The floor of a spraying drone's hub works outdoors and takes 26 N m from each of four legs in a hard landing. From the hub's centre, M3 screws join it to six hinge blocks every 60° from x (radii 180.5 and 189, 15.5 mm either side, stop lips from radius 194), six spacers midway at radius 166, leg feet on 22 mm squares round (±107.3, ±102), battery rails at (±45, ±90) and (±109, ±45), a circuit board at (±24, ±24), cable clamps at (±11, −108) and (0, 122), a mast foot reaching y = 220 at (−51, 201) and (−51, 215), and a range finder of 16 × 38 mm at (148, −54 ± 15) whose lenses look down over 8 × 18 mm. Six 2 mm walls stand 173.5 mm out on tenons 12 mm wide, 14.4 mm across their filleted roots, 45 mm either side of their middles; grommets of 26 and 22 mm at (0, −146) and (−5, 148) and an M6 aerial stud at (−50, 148) pass through; 250 a year.

Bending beside the leg feet sets the thickness. If 26 N m spreads each way over a 60 mm strip, 3 mm of plate sees 144 MPa; 2 mm would see 325, above the 240 at which 6061-T6 yields. The estimate needs a drop test.

The piece is flat and full of holes, so it is cut by laser. The outline is a hexagon with a tab under each hinge block. The tabs end at radius 193.7, 0.3 mm short of the stop lips. A tongue to y = 222 carries the mast foot.

The wall slots are 17 × 2.2 mm with round ends, which leaves 14.8 mm straight for the 14.4 mm tenon roots. Slots and rim are chamfered 0.3 mm on both faces, for hands and to lead the walls in. Screw holes are 3.4 mm. The range finder looks through a 12 × 22 mm window, and six more 3.4 mm holes drain the hub, each 20 mm clockwise of its spacer, seen from above. On the other side, one would fall at (153.8, −65.7), under the range finder, and cut 0.1 mm into the corner of its window; at (133.8, −100.3) it is open. Anodising protects the plate from chemicals.

The part in CadQuery (millimetres):

```python
"""Bottom plate."""

import math
import cadquery as cq

ARM_Z = 560  # floor to the arms' axes
ARM_ANGLES = range(0, 360, 60)
PIVOT_R = 205
CLEAR_M3 = 3.4
HUB_APOTHEM, HUB_FLAT, HUB_GAP = 177, 124, 38
BOTTOM_T = 3
PLATE_EDGE = 0.3  # rims and mortises are broken on both faces, for the hand and to lead the walls in
TAB_W = 48
TAB_CORNER = 6
TAB_BLEND = 20
WALL_R = 173.5
TENON_AT = 45
MORTISE_L, MORTISE_W = 17, 2.2
SPACER_R = 166
DRAIN_BESIDE = -20  # clockwise from each spacer: on the other side, one would lie under the range finder
BATTERY_WAY = (0, -146)
BATTERY_WAY_D = 26
REAR_WAY = (-5, 148)
REAR_WAY_D = 22
LIDAR_AT = (148, -54)
LIDAR_WINDOW = (12, 22)
LIDAR_SCREWS = 30
BAY_X, BAY_Y = 194, 156  # between the four fences, for a pack of 190 x 152 and up to 100 high
FENCE_SCREW = 12
STRAP_X = 45
MAST_AT, MAST_TONGUE_W, MAST_TONGUE_END = (-43, 208), 30, 222
MAST_SCREWS = [(-8, -7), (-8, 7)]
STOP_BACK = -11
BOTTOM_TAB_R = PIVOT_R + STOP_BACK - 0.3
FORK_SCREWS = [(x, y) for x in (-24.5, -16) for y in (-15.5, 15.5)]
SPLAY, LEG_Y = 17, 102
SKID_X = 266
FOAM_D = 38
SKID_Z = FOAM_D / 2
FOOT_PITCH = 22
HUB_UNDER = ARM_Z - HUB_GAP / 2 - BOTTOM_T
SIN, COS = math.sin(math.radians(SPLAY)), math.cos(math.radians(SPLAY))
LEG_RUN = (HUB_UNDER - SKID_Z) / COS  # skid's axis to the hub, along the leg
LEG_TOP_X = SKID_X - LEG_RUN * SIN
BOARD_SCREWS = [(x, y) for x in (-24, 24) for y in (-24, 24)]
BATTERY_PADS = [(-11, -47), (11, -47)]
LEAD_CLAMPS = [(x, -108) for x, _ in BATTERY_PADS]
PUMP_LEAD_CLAMP = (0, 122)
AERIAL_AT = (-50, 148)
AERIAL_HOLE = 6.4


def polar(r, angle, across=0):
    a = math.radians(angle)
    return r * math.cos(a) - across * math.sin(a), r * math.sin(a) + across * math.cos(a)


PLATE_SCREWS = [polar(PIVOT_R + x, a, y) for a in ARM_ANGLES for x, y in FORK_SCREWS]
MORTISES = [(a + 30, along) for a in ARM_ANGLES for along in (-TENON_AT, TENON_AT)]  # the wall's side, and the place along it
SPACERS = [polar(SPACER_R, a + 30) for a in ARM_ANGLES]
FOOT_HOLES = [(dx, dy) for dx in (-FOOT_PITCH / 2, FOOT_PITCH / 2) for dy in (-FOOT_PITCH / 2, FOOT_PITCH / 2)]
LEG_SCREWS = [(sx * LEG_TOP_X + dx, sy * LEG_Y + dy) for sx in (1, -1) for sy in (-1, 1) for dx, dy in FOOT_HOLES]
LIDAR_HOLES = [(LIDAR_AT[0], LIDAR_AT[1] + s * LIDAR_SCREWS / 2) for s in (-1, 1)]
TOP_HOLES = PLATE_SCREWS + SPACERS
MOUNT_HOLES = LIDAR_HOLES + LEAD_CLAMPS + [PUMP_LEAD_CLAMP]
MAST_HOLES = [(MAST_AT[0] + x, MAST_AT[1] + y) for x, y in MAST_SCREWS]
FENCE_SIDES = [(0, BAY_Y / 2), (180, BAY_Y / 2), (90, BAY_X / 2), (270, BAY_X / 2)]  # at +y (rear), -y (front), -x (right), +x (left)
FENCE_HOLES = [polar(out + FENCE_SCREW, a + 90, x) for a, out in FENCE_SIDES for x in (-STRAP_X, STRAP_X)]
HUB_DRAINS = [polar(SPACER_R, a + 30, DRAIN_BESIDE) for a in ARM_ANGLES]
BOTTOM_HOLES = TOP_HOLES + LEG_SCREWS + BOARD_SCREWS + MOUNT_HOLES + MAST_HOLES + FENCE_HOLES + HUB_DRAINS


def from_axis(edge):
    return math.hypot(edge.Center().x, edge.Center().y)


def plate_blank(tab_r):
    tabs = [polar(tab_r, a, s * TAB_W / 2) for a in ARM_ANGLES for s in (-1, 1)]
    flares = [polar(HUB_APOTHEM, a + 30, s * HUB_FLAT / 2) for a in ARM_ANGLES for s in (-1, 1)]
    return (
        cq.Workplane("XY")
        .polyline(sorted(tabs + flares, key=lambda p: math.atan2(p[1], p[0])))
        .close()
        .extrude(BOTTOM_T)
        .edges("|Z")
        .filter(lambda e: from_axis(e) < tab_r)
        .fillet(TAB_BLEND)
        .edges("|Z")
        .filter(lambda e: from_axis(e) > tab_r)
        .fillet(TAB_CORNER)
    )


# the mast's seat
tongue_l = MAST_TONGUE_END - HUB_APOTHEM + TAB_BLEND
tongue = (
    cq.Workplane("XY")
    .box(MAST_TONGUE_W, tongue_l, BOTTOM_T, centered=(True, False, False))
    .edges("|Z")
    .fillet(TAB_CORNER)
    .translate((MAST_AT[0], MAST_TONGUE_END - tongue_l, 0))
)
plate = (
    plate_blank(BOTTOM_TAB_R)
    .union(tongue)
    .edges(cq.selectors.NearestToPointSelector((MAST_AT[0] + MAST_TONGUE_W / 2, HUB_APOTHEM, BOTTOM_T / 2)))
    .fillet(TAB_CORNER)
)

for a, along in MORTISES:
    mortise = (
        cq.Workplane("XY")
        .pushPoints([polar(WALL_R, a, along)])
        .slot2D(MORTISE_L, MORTISE_W, a + 90)
        .extrude(BOTTOM_T)
    )
    plate = plate.cut(mortise)

# only the rim and the mortises are broken, so the other openings come after
plate = plate.faces("<Z or >Z").edges().chamfer(PLATE_EDGE)

window = cq.Sketch().rect(*LIDAR_WINDOW).vertices().fillet(3)
result = (
    plate.faces(">Z")
    .workplane(origin=(0, 0, 0))
    .pushPoints([BATTERY_WAY])
    .hole(BATTERY_WAY_D)
    .pushPoints([REAR_WAY])
    .hole(REAR_WAY_D)
    .pushPoints([AERIAL_AT])
    .hole(AERIAL_HOLE)
    .pushPoints(BOTTOM_HOLES)
    .hole(CLEAR_M3)
    .pushPoints([LIDAR_AT])
    .placeSketch(window)
    .cutThruAll()
)
```
